An instrument stack stands in the bottom of a glass sphere, 78.5 mm inside radius. This piece is its foot, and its weight keeps the floating capsule upright: at least 140 g.

Datum: the piece's level top, z = 0. The sphere's centre is 59.6 mm above it.

- Four posts with M3 studs, 8 mm long, at x and y = ±26.2 mm. Their shoulders are 5.9 mm across. A hard drop presses each down with an estimated 700 N; a knock pulls with up to 54 N.
- A tube, 25 mm outside, stands on the axis, with its end at z = -3.
- A sensor strip, 1.6 mm thick, stands inside the tube with its shoulders also at z = -3. Its tab, 12 mm wide and 3.5 mm long, points down, 1 mm off centre toward -x.

A magnetometer sits just above, so this piece may not conduct or be magnetic. Storage is at -15 to 50 °C. Forty a year.

No metal is allowed, so the weight comes from PVC plus a ceramic filling. The cap is turned on a sawn slice, then pocketed, drilled and tapped from the top.

A ring pocket, 64 by 32 mm and 9 mm deep, holds 21.7 cm³. Filled with zirconia beads in epoxy at 4 g/cm³ that is 87 g, and the PVC adds about 70 g.

PVC grows more than glass: 0.00007 × 35 K × 49 mm = 0.12 mm at the rim. So only a 20 mm foot touches the glass. The rest lies 0.8 mm clear, for a bed of silicone that shears instead of cracking something.

The M3 holes go right through, 8.7 mm for the 8 mm studs. A post's 700 N on 20 mm² is 35 MPa; PVC yields at about 50. The well, 25.1 mm across and 3 mm deep, centres the tube. The slot in its floor is off centre, so the strip goes in one way only.

The model, in FreeCAD:

```python
"""Bottom mass. A spherical cap that foots the stack and keeps the capsule upright; z = 0 is its level top. The lower sensor stands on it, so neither it nor its ballast conducts."""

import math
import FreeCAD as App
import Part
from FreeCAD import Vector

LEFT = 180
RIGHT = 0
GLASS_R = 86.5
GLASS_WALL = 8
ROOM_R = GLASS_R - GLASS_WALL
M3 = 3
BOARD = 1.6
POST = 14
POST_CIRCLE_R = 37
DECK_Z = -30
LOGGER_Z = DECK_Z - POST - BOARD
MASS_Z, MASS_D = LOGGER_Z - POST, 98
MASS_BED, MASS_FOOT_D = 0.8, 20  # the foot stands on the glass and sets the silicone bed, which takes up the PVC's growth with heat
MASS_R = ROOM_R - MASS_BED
MASS_WELL, MASS_SLOT = 3, 4
BALLAST_D, BALLAST_BORE, BALLAST = 64, 32, 9  # a ring of ceramic ballast keeps the centre of gravity 4 below that of buoyancy
COLUMN_D = 25
COLUMN_PLAY = 0.1
TAB_WIDTH = 12
TAB_SLOT_WIDTH = 1.8
FOOT_TAB_X = 1  # the sensor board's tab is this far off centre, toward -x, and goes in one way only


def polar(radius, bearing):
    return radius * math.cos(math.radians(bearing)), radius * math.sin(math.radians(bearing))


def either_side(spread, *bearings):
    return [bearing + way * spread for bearing in bearings for way in (-1, 1)]


POST_SPOTS = [polar(POST_CIRCLE_R, b) for b in either_side(45, RIGHT, LEFT)]
HANGING = (Vector(0, 0, 0), Vector(0, 0, -1))


def make_ballast():
    """Beads and resin, poured flush into the bottom mass."""
    ballast = Part.makeCylinder(BALLAST_D / 2, BALLAST, *HANGING)
    return ballast.cut(Part.makeCylinder(BALLAST_BORE / 2, BALLAST, *HANGING))


def make_slot(separation, width, depth, center):
    """A round-ended slot, cut down from its center."""
    half, r = separation / 2, width / 2
    a = center + Vector(-half, -r, 0)
    b = center + Vector(half, -r, 0)
    c = center + Vector(half, r, 0)
    d = center + Vector(-half, r, 0)
    outline = Part.Wire([
        Part.LineSegment(a, b).toShape(),
        Part.Arc(b, center + Vector(half + r, 0, 0), c).toShape(),
        Part.LineSegment(c, d).toShape(),
        Part.Arc(d, center + Vector(-half - r, 0, 0), a).toShape(),
    ])
    return Part.Face(outline).extrude(Vector(0, 0, -depth))


center = Vector(0, 0, -MASS_Z)
mass = Part.makeSphere(ROOM_R, center)
mass = mass.common(Part.makeCylinder(MASS_FOOT_D / 2, ROOM_R, *HANGING))  # the foot
mass = mass.fuse(Part.makeSphere(MASS_R, center))
mass = mass.common(Part.makeCylinder(MASS_D / 2, ROOM_R, *HANGING)).removeSplitter()
mass = mass.cut(Part.makeCylinder((COLUMN_D + COLUMN_PLAY) / 2, MASS_WELL, *HANGING))
# takes the sensor board's foot
mass = mass.cut(make_slot(TAB_WIDTH, TAB_SLOT_WIDTH, MASS_SLOT, Vector(-FOOT_TAB_X, 0, -MASS_WELL)))
mass = mass.cut(make_ballast())
for x, y in POST_SPOTS:
    mass = mass.cut(Part.makeCylinder(M3 / 2, ROOM_R, Vector(x, y, 0), Vector(0, 0, -1)))

result = mass.removeSplitter()
Part.show(result)
```
